A lamp's shade turns on a fixed steel stem, and its thin sheet housing needs a proper bearing there. Take the stem's collar face as datum.

- The collar is 14 mm across. Beyond it the journal is 11.9 mm across and 7 mm long, and ends at a fixed washer.
- The housing is 0.6 mm brass, with a 15 mm hole round the stem. At the hole's edge its inside lies 0.93 mm beyond the datum, and it rises from there as a cone at 25 degrees to the collar face. The bearing is to be soldered to it.
- A wave washer, 12.5 x 20 mm, works at 1.0 mm height between the bearing and the fixed washer, and presses with 70 N.

The shade is turned by hand a few times a day and must not rattle. A hand on it can tilt the bearing with about 4 N m. We make 1,500 lamps a year, with one bearing in each.

Thin sheet turning on steel would wear and wobble, so the bearing is a solid ring, turned from brass C360. Brass solders well to the housing and runs well on steel.

The bore is 12 mm, which gives 0.1 mm of play on the journal over a length of 6 mm. That height also leaves the wave washer its 1.0 mm.

The nose is 14.9 mm across and fills the housing's hole, which centres it. Behind the nose a cone lies against the housing's inside, out to 20 mm across. That gives a broad ring for the solder, and a pull on the shade presses the housing onto the bush instead of off it. The 20 mm back face carries the whole wave washer.

The bore's front edge has a 0.2 mm chamfer where it meets the collar.

The part in CadQuery (millimetres):

```python
"""Cup bush."""

import cadquery as cq

journal_play = 0.1
bearing_d, cup_boss, cup_hole, flange_d = 12, 6, 15, 20  # the cup's bush
cup_t = 0.6
cup_bore = 40.8
cup_steps = [(6.8, cup_t, 1.2), (14.6, 4.3, 15), (18.2, 11.1, 0.9), (20.9, 11.1, 0.5), (21, 12.8, 0.8),  # the inside's radius, place and corner radius
             (22.7, 13.4, 1), (22.6, 15.6, 1.2), (cup_bore / 2, 17.2, 1.8)]


def turned(*points):
    """A round piece from the corners of its half section, as radius and height."""
    return cq.Workplane("XZ").polyline(points).close().revolve(360, (0, 0, 0), (0, 1, 0))


def in_dome(r):
    """The place at radius r on the inside of the cup's dome."""
    (r0, z0, _), (r1, z1, _) = cup_steps[:2]
    return r, z0 + (r - r0) * (z1 - z0) / (r1 - r0)


r, nose, lead = bearing_d / 2, (cup_hole - journal_play) / 2, 0.2

result = turned((r, lead), (r + lead, 0), (nose, 0), in_dome(nose), in_dome(flange_d / 2), (flange_d / 2, cup_boss), (r, cup_boss))
```
